An inflatable mitten massages a stiff hand between two flat air chambers. This part is the outer wall of one chamber; a second sheet of the same outline closes it on the hand's side, and a cloth cover goes outside.

- Hand: up to 180 mm long and 250 mm round, fingers a little spread, put in through the cuff.
- Edge: the two sheets are joined airtight in a band 4 mm wide, all round. Outside that, 6 mm stays free for sewing. There a seam joins the two chambers and their covers, but leaves the cuff and the last 45 mm of each side open.
- Air inlet: a soft PVC elbow with a 13 mm flange and a 4 mm bore, joined airtight to the sheet. Seen from above, from the middle of the line between the cuff's corners, its axis lies 35 mm to the left and 89 mm toward the fingers.
- Pressure: 24 kPa in use, 32 kPa after a fault.
- It must fold and swell easily at 5 to 40 °C.
- 40,000 a year.

Both joints have to be airtight, and the elbow is soft PVC, so the sheet is soft PVC too: the edge and the flange can then be welded by radio frequency. It is 0.3 mm thick and cut flat on a steel-rule die.

The outline is a round end of 81.5 mm radius, with sides that taper to a 108 mm cuff. Weld and sewing margin take 10 mm at each edge, so 143 mm is left for the fingers and 88 mm at the cuff. The length of 270 mm leaves the hand ample room. The cuff's edge bows outward by 14 mm.

The largest hand sets where the side seam may begin. At 45 mm from the cuff's corners the sheet is 122 mm wide. Less the two 6 mm margins that leaves 110 mm, or about 220 mm round, too little for a hand of 250 mm. The mitten's designer is therefore asked to change the seam, so that it leaves the last 100 mm of each side open instead of 45 mm. There the sheet is 140 mm wide, and 128 mm is left, or 256 mm round. The sheet's outline is the same for either seam.

Blown up without its cover, the wide end would have a radius of about 143 / π = 45.5 mm. At 32 kPa that pulls the film with 0.032 x 45.5 / 0.3 = 4.9 MPa. The cover takes part of it, but the welds have to be tested. The one hole, 4 mm across, matches the elbow's bore, so the whole flange has film to weld to.

The model, in OpenSCAD:

```openscad
// Chamber film, seen from above with the fingers toward +Y.
//
// The origin is the centre of the round end; the middle of the line between the cuff's corners is at (0, -175).

$fn = 96;

TUBE_BORE = 4;
MITTEN_R = 81.5;
MITTEN_CUFF = 54;
MITTEN_SIDE = 175;
MITTEN_BULGE = 14;
MITTEN_CORNER = 2;
FILM_T = 0.3;
INLET_AT = [-35, -86];

function arc(centre, r, from, to, steps) =
    [for (i = [0:steps])
        let (a = from + (to - from) * i / steps)
        centre + r * [cos(a), sin(a)]];

// Round end, tapering sides and a bowed cuff.
module mitten_outline() {
    corner = [MITTEN_CUFF, -MITTEN_SIDE];
    angle = atan2(corner.y, corner.x) + acos(MITTEN_R / norm(corner));
    cuff_r = (pow(MITTEN_CUFF, 2) + pow(MITTEN_BULGE, 2)) / (2 * MITTEN_BULGE);
    cuff_angle = asin(MITTEN_CUFF / cuff_r);

    offset(r = MITTEN_CORNER)
        offset(delta = -MITTEN_CORNER)
            polygon(concat(
                arc([0, 0], MITTEN_R, angle, 180 - angle, 180),
                arc([0, cuff_r - MITTEN_SIDE - MITTEN_BULGE], cuff_r,
                    270 - cuff_angle, 270 + cuff_angle, 60)
            ));
}

linear_extrude(FILM_T)
    difference() {
        mitten_outline();
        translate(INLET_AT)
            circle(d = TUBE_BORE);
    }
```
